A lithium pack rides on a drone's upper deck and must not shift in a hard landing or in the van. This part locates it. Two straps hold it down.

Pack: 91 × 206 × 68 mm, 2.5 kg, with 2 mm of foam under it and on each side. Knocks reach 3 g in any level direction.

From the pack's centre:
- Two posts with M4 threads lie under the deck at 116 mm, fore and aft.
- The straps are 25 mm wide. They run across the pack 58 mm fore and aft, and pass down through the deck close beside its long sides.
- Other equipment begins 56 mm to one side.

The pack is lifted out upward. 100 a year, as light as is reasonable.

The straps stop lifting, so the tray has to stop sliding. I bend it from 1.5 mm 5052 sheet, which folds tightly without cracking. It needs no tool of its own.

Lips 14 mm high leave 95 × 210 mm inside, which is the pack with its foam. At each end two tabs, 28 mm wide, stand either side of an ear that reaches the post. They are the weakest: 74 N at 3 g, 8 mm above the sheet's middle, over 21 mm³ gives about 30 MPa. The side lips are 76 mm long and end short of the straps.

Notches 29 mm long let the straps pass at the tray's edges. The ears have 4.5 mm holes for the post screws. A 50 × 150 mm window takes out metal that carries nothing. The end tabs are bent first, then the side lips. Anodising finishes it.

CAD program (build123d, mm):

```python
"""Battery tray. Padded lips on all four sides stop the pack; an ear at each end sits on a post."""

from build123d import *

CUT = Mode.SUBTRACT
CLEAR = {2.2: 2.4, 2.5: 2.9, 3: 3.4, 4: 4.5, 5: 5.3, 6: 6.6, 8: 8.4}
BATTERY = (91, 206, 68)
TRAY_T, TRAY_LIP, TRAY_SCREW_Y, TRAY_WINDOW, PAD_T = 1.5, 14, 116, (50, 150, 12), 2
STRAP_Y = 58
STRAP_W = 25


def quarters(x, y):
    return [(x, y), (-x, y), (-x, -y), (x, -y)]


TRAY_HALF = (BATTERY[0] / 2 + PAD_T, BATTERY[1] / 2 + PAD_T)  # inside the lips
TRAY_TABS, TRAY_SIDE_LIP, TRAY_EAR = (12, 40), 38, 9

with BuildPart() as tray:
    with BuildSketch():
        Rectangle(2 * TRAY_HALF[0] - 2 * TRAY_T, 2 * TRAY_HALF[1] - 2 * TRAY_T)
        SlotCenterToCenter(2 * TRAY_SCREW_Y, 2 * TRAY_EAR, rotation=90)
        RectangleRounded(*TRAY_WINDOW, mode=CUT)
        with Locations(*quarters(BATTERY[0] / 2 + 2, STRAP_Y)):
            RectangleRounded(6, STRAP_W + 4, 1.5, mode=CUT)
        with Locations((0, -TRAY_SCREW_Y), (0, TRAY_SCREW_Y)):
            Circle(CLEAR[4] / 2, mode=CUT)
    extrude(amount=TRAY_T)
    for plane, half, lips in ((Plane.XZ, TRAY_HALF[0], [(-TRAY_SIDE_LIP, TRAY_SIDE_LIP)]), (Plane.YZ, TRAY_HALF[1], [TRAY_TABS, (-TRAY_TABS[1], -TRAY_TABS[0])])):
        for start, end in lips:
            with BuildSketch(plane.offset(start)):
                with Locations((0, 25)):
                    RectangleRounded(2 * (half + TRAY_T), 50, 2 * TRAY_T)
                    RectangleRounded(2 * half, 50 - 2 * TRAY_T, TRAY_T, mode=CUT)
                Rectangle(2 * (half - TRAY_T), 10, mode=CUT)
                Rectangle(400, 2 * TRAY_LIP, mode=Mode.INTERSECT)
            extrude(amount=end - start)

result = tray.part
```
